- Hinge pin for a safety strut that props up a conveyor during work underneath.
- The strut is 20 mm thick, and swings between two 12 mm lugs that stand 22 mm apart. Datum: the outer face of one lug; the other's outer face is 46 mm away.
- All three bores are 25.2 mm. The lugs are welded, so they may be slightly out of line.
- The strut is swung by hand through 93 degrees, a few times a year.
- When propped, it stands on its own heel, with about 28 kN. The pin must still hold if the heel doesn't bear.
- It must not work loose, and must come out with hand tools.
- Dry hall, dusty. 300 a year.

A plain headed pin suits a joint that moves a few times a year. It is turned from C45 bar, 24.94 mm in diameter, which leaves about 0.26 mm of play in the bores for lugs that welding has pulled out of line.

The head is 34 mm across and 5 mm thick, and stops the pin at one lug. At the other end a groove for a 25 mm DIN 471 circlip starts 46.5 mm from the head, so there is 0.5 mm of end play over the 46 mm stack. Circlip pliers are all that is needed to take it out.

The heel should carry the load. If it doesn't, the pin is in double shear: 28,000 / 2 / 489 mm² = 29 MPa, which is low for C45. The pin is zinc-plated, and its end has a 1 mm lead-in.

The model, in FreeCAD:

```python
"""Strut pin."""

import FreeCAD as App
import Part
from FreeCAD import Vector

END_PLAY = 0.5
CIRCLIP = {25: (23.9, 1.2, 3), 30: (28.6, 1.5, 3.5), 40: (37.5, 1.75, 4.4), 50: (47, 2, 5.1)}  # DIN 471: groove, thickness, width
STRUT = (430, 40, 20)
STRUT_PIN = 25
STRUT_LUG = 12
STRUT_FORK = STRUT[2] + 2


def turned(*profile):
    """A round piece about Z from the corners (diameter, z) of its section."""
    points = [Vector(d / 2, 0, z) for d, z in profile]
    section = Part.Face(Part.makePolygon(points + points[:1]))
    return section.revolve(Vector(0, 0, 0), Vector(0, 0, 1), 360)


def clipped_end(size, d, z, land=4):
    """The corners of a pin's end: a DIN 471 groove from z, a land and a lead-in."""
    groove, slot = CIRCLIP[size][0], CIRCLIP[size][1] + 0.1
    return [(d, z), (groove, z), (groove, z + slot), (d, z + slot), (d, z + slot + land - 1), (d - 2, z + slot + land), (0, z + slot + land)]


d = STRUT_PIN - 0.06

result = turned((0, -5), (32, -5), (34, -4), (34, 0), (d, 0), *clipped_end(STRUT_PIN, d, 2 * STRUT_LUG + STRUT_FORK + END_PLAY))
Part.show(result)
```
